- Covers the middle of a robot mower's control deck, ahead of the stop button. Radio and satellite aerials lie under the deck there and must see the sky.
- Datum: the button's front edge, x = 0, forward positive; the deck's level part, z = 0.
- The deck is level to x 23, then falls forward at 5.5°; it ends at about x 135.
- Two 2.9 mm screws come from below at x 64 and 104, y 0. Their flat seats lie at z -11, in wells 6.6 mm across.
- Keypad and screw wells begin 40 mm either side of the middle.
- The button is 68 mm wide in front, its underside at z 7, its top at z 23. A spring presses its front edge down with about 12 N, and that edge needs a rest.
- Full sun and rain; 12,000 a year.

Aerials rule out metal and sun rules out most cheap plastics, so the hood is moulded in ASA with 2.5 mm walls; the leaning sides come to 2.9 mm, and the lip has 2 mm.

It is shaped as a spine that grows toward the button: 46 mm wide and 5 mm above the deck in front, 68 mm wide and 22 mm above the deck at the rear. There it ends 1 mm below the button's top, so the two read as one line. The sides lean 9°, which also frees them from the mould, and stay inside the 40 mm that keypad and wells leave.

The foot follows the deck with a 0.2 mm gap, so that only the two bosses bear. These are 6 mm across and reach down into the wells, and no screw shows from above.

A hollow lip, 20 mm wide, runs out 2.5 mm under the button's front edge with its top at z 7. It takes the spring's 12 N.

CAD program (FreeCAD, mm):

```python
"""Console hood. The spine that runs on from the stop button; the radio and satellite aerials lie under it.

Here the button's front edge lies at x = -128, and the deck's level part at z = 264.
"""

import math
import FreeCAD as App
import Part
from FreeCAD import Vector

THIN = 2.5
DRAFT = 1
LEAST_DRAFT = 0.7
THIN_COVE = 1.2
SMALL_BOSS_D = 6
SMALL_PILOT_D = 2.3
DECK = [(30, 251), (-105, 264), (-190, 264)]
HOOD_BASE, HOOD_ARCHES = 240, [(9, 25, 258), (-16, 32, 267), (-42, 35, 275), (-70, 37, 280), (-98, 38, 284), (-126, 38, 286)]
HOOD_SCREWS, HOOD_SEAT_Z = [(-24, 0), (-64, 0)], 253
BUTTON_FOOT = [(-128, 0, 0), (-128, 20, 0), (-129, 34, 0), (-155, 34, 0), (-210, 34, 0), (-239, 33, 0), (-240, 20, 0), (-240, 0, 0)]
BUTTON_Z = 271


def slope(length, angle=DRAFT):
    return abs(length) * math.tan(math.radians(angle))


def rectangle(x0, x1, half, r=0):
    return [(x1, -half, r), (x1, half, r), (x0, half, r), (x0, -half, r)]


def outline(corners, z=0):
    """A closed wire through corners (x, y, radius)."""
    spots = [Vector(x, y, z) for x, y, _ in corners]
    bends = []
    for k, (_, _, r) in enumerate(corners):
        spot = spots[k]
        if not r:
            bends.append([spot])
            continue
        u = (spot - spots[k - 1]).normalize()
        v = (spots[(k + 1) % len(spots)] - spot).normalize()
        turn = u.getAngle(v)
        reach = r * math.tan(turn / 2)
        middle = spot + (v - u).normalize() * (r / math.cos(turn / 2) - r)
        bends.append([spot - u * reach, middle, spot + v * reach])
    edges = []
    for bend, following in zip(bends, bends[1:] + bends[:1]):
        if len(bend) > 1:
            edges.append(Part.Arc(*bend).toShape())
        edges.append(Part.LineSegment(bend[-1], following[0]).toShape())
    return Part.Wire(edges)


def block(x0, x1, half, r, root, tip):
    """A rounded rectangle that narrows toward its tip by the draft."""
    inset = slope(tip - root)
    return Part.makeLoft([
        outline(rectangle(x0, x1, half, r), root),
        outline(rectangle(x0 + inset, x1 - inset, half - inset, max(r - inset, 0.5)), tip),
    ], True, True)


def peg(x, y, root, tip, d, angle=DRAFT):
    """An upright boss or hole, d across at its tip and wider toward its root."""
    return Part.makeCone(d / 2 + slope(tip - root, angle), d / 2, abs(tip - root), Vector(x, y, root), Vector(0, 0, tip - root))


def pilot(x, y, start, end, d):
    """A cored hole for a thread-forming screw, d across 7 mm from its start."""
    return peg(x, y, start, end, d - 2 * slope(abs(end - start) - 7, LEAST_DRAFT), LEAST_DRAFT)


def below_deck(drop=0):
    points = [Vector(x, -90, z - drop) for x, z in DECK]
    points += [Vector(DECK[-1][0], -90, 200), Vector(DECK[0][0], -90, 200)]
    return Part.Face(Part.makePolygon(points + points[:1])).extrude(Vector(0, 180, 0))


def hood_body(less):
    """The hood's outside, or the room in it, lofted through arches of (x, half width, height)."""
    arches = []
    for k, (x, half, top) in enumerate(HOOD_ARCHES):
        lean = (k == len(HOOD_ARCHES) - 1) - (k == 0)
        x += less * lean
        foot, crown = half - less, half - less - slope(top - HOOD_BASE, 9)
        height = top - HOOD_BASE - less
        arch = outline([(foot, -less, 0), (crown, height, 7 - less), (-crown, height, 7 - less), (-foot, -less, 0)])
        turned = App.Rotation(Vector(0, 1, 0), Vector(0.09 * lean, 0, 1), Vector(1, 0, -0.09 * lean), "ZXY")
        arch.Placement = App.Placement(Vector(x, 0, HOOD_BASE), turned)
        arches.append(arch)
    return Part.makeLoft(arches, True, False, False, 8)


def hood_room():
    room = hood_body(THIN)
    ends = sorted(room.Faces, key=lambda f: f.CenterOfMass.x)
    room = room.makeFillet(THIN_COVE, ends[0].Edges + ends[-1].Edges)
    room = room.fuse(below_deck(-0.2))
    for (x, y), depth in zip(HOOD_SCREWS, (13, 21)):
        boss = peg(x, y, 290, HOOD_SEAT_Z, SMALL_BOSS_D)
        room = room.cut(boss.cut(pilot(x, y, HOOD_SEAT_Z - 1, HOOD_SEAT_Z + depth, SMALL_PILOT_D)))
    return room


edge, root, deck = BUTTON_FOOT[0][0] - THIN, HOOD_ARCHES[-1][0] + 4, DECK[-1][1]
part = hood_body(0)
part = part.fuse(block(edge, root, 10, 1, deck - 1, BUTTON_Z))  # the stop button rests on this lip
part = part.cut(hood_room())
part = part.cut(block(edge + 2, root + 2, 8, 0.6, deck - 2, BUTTON_Z - 2))

result = part.removeSplitter()
Part.show(result)
```
